Each of the four 16 mm rods that carry a robot's vacuum pad slides in a flanged brass bush, and the block that holds this bush has to stand on the flat face of a 15 mm aluminium plate, 30 mm from the rod's axis and parallel to it. The bush measures 24.06 mm outside and 34 mm over its flange, which is 30 mm long and bears on the block's underside; the rest of its length is cut to suit. When the arm swings at full speed the rod pushes sideways with up to 600 N, in any direction. The block must allow a few tenths of a millimetre for lining up the rod, and 4,800 are needed a year.

A profile with one bore across it can be cut from plate, so the block is laser-cut from 20 mm 6061, with 1 mm left on its back. A laser's edge in this thickness can be 0.3 mm out of square, which would lean the 50 mm bush by 0.75 mm, and the rod has only 0.3 mm of play in it. So the back is milled in the same clamping as the bore; then the block is tapped in a jig, tumbled and anodised.

It is 44 mm wide, with a flat back at 30 mm from the rod and a round front of 22 mm radius. That leaves 10 mm of metal round the bush and a full seat under its 34 mm flange. The 24 mm bore grips the bush by 0.06 mm over 20 mm.

Two M6 threads in the back, 26 mm apart and 12 deep, straddle the bore and end clear of it. A push of 600 N along the plate, at 30 mm from it, gives 18 N m, or a pull of about 700 N on one screw. A push away from the plate is worse: the rod can bear at the foot of the flange, 50 mm below the block's top edge, over which the block tips. That gives 30 N m, and the screws, 10 mm from this edge, are pulled with 1,500 N each. Tightened to 10 N m, each clamps with about 8 kN, so the joint stays shut. Along the plate, the push at the flange's foot also twists the block with 24 N m, which puts about 970 N across each screw; at a friction of 0.15 the clamping holds 1,200 N. The screws come through 6.6 mm holes in the plate, whose 0.3 mm of play each way lets the block follow its rod along the plate before they are tightened. Toward the plate and away from it the block cannot move; there the plate shifts on its own screws, which have the same play.

The model, in CadQuery:

```python
"""Bush block. Screwed to its plate with the rod in, which lines it up.
The rod's axis is z, and the block's underside lies on z = 0; the constants count from the middle of the robot's tool flange."""

import math
import cadquery as cq

PITCH = {4: 0.7, 5: 0.8, 6: 1, 8: 1.25, 10: 1.5, 12: 1.75, 16: 2, 20: 2.5}  # ISO 261

BEAM = (44, 20)
ROD_Y = 255
TRUSS = 15
TRUSS_FACE = 225
BUSH_SEAT = 24
BUSH_BLOCK = 20
SCREW_X = 13
SCREW_SIZE = 6
SCREW_LENGTH = 25


def tap_drill(size):
    return round(size - PITCH[size] + 0.01, 1)


half, back = BEAM[0] / 2, TRUSS_FACE - ROD_Y
lead = 0.8

block = (
    cq.Workplane("XY")
    .moveTo(-half, 0)
    .lineTo(-half, back)
    .lineTo(half, back)
    .lineTo(half, 0)
    .threePointArc((0, half), (-half, 0))
    .close()
    .extrude(BUSH_BLOCK)
    .faces(">Z")
    .workplane(origin=(0, 0, 0))
    .hole(BUSH_SEAT)
    .faces("<Z")
    .edges(cq.selectors.RadiusNthSelector(0))
    .chamfer(lead)
)

# A tapped hole, whose pilot goes on and ends in the drill's point.
pilot = tap_drill(SCREW_SIZE)
end = TRUSS_FACE - TRUSS + math.ceil(SCREW_LENGTH + 1.6 * PITCH[SCREW_SIZE]) - ROD_Y
floor = end + 2 * PITCH[SCREW_SIZE]
tip = floor + pilot / 2 * math.tan(math.radians(20))
thread = (
    cq.Workplane("XY")
    .polyline([
        (0, back),
        (SCREW_SIZE / 2, back),
        (SCREW_SIZE / 2, end),
        (pilot / 2, end),
        (pilot / 2, floor),
        (0, tip),
    ])
    .close()
    .revolve(360, (0, 0), (0, 1))
)
for x in (-SCREW_X, SCREW_X):
    block = block.cut(thread.translate((x, 0, BUSH_BLOCK / 2)))

result = block
```
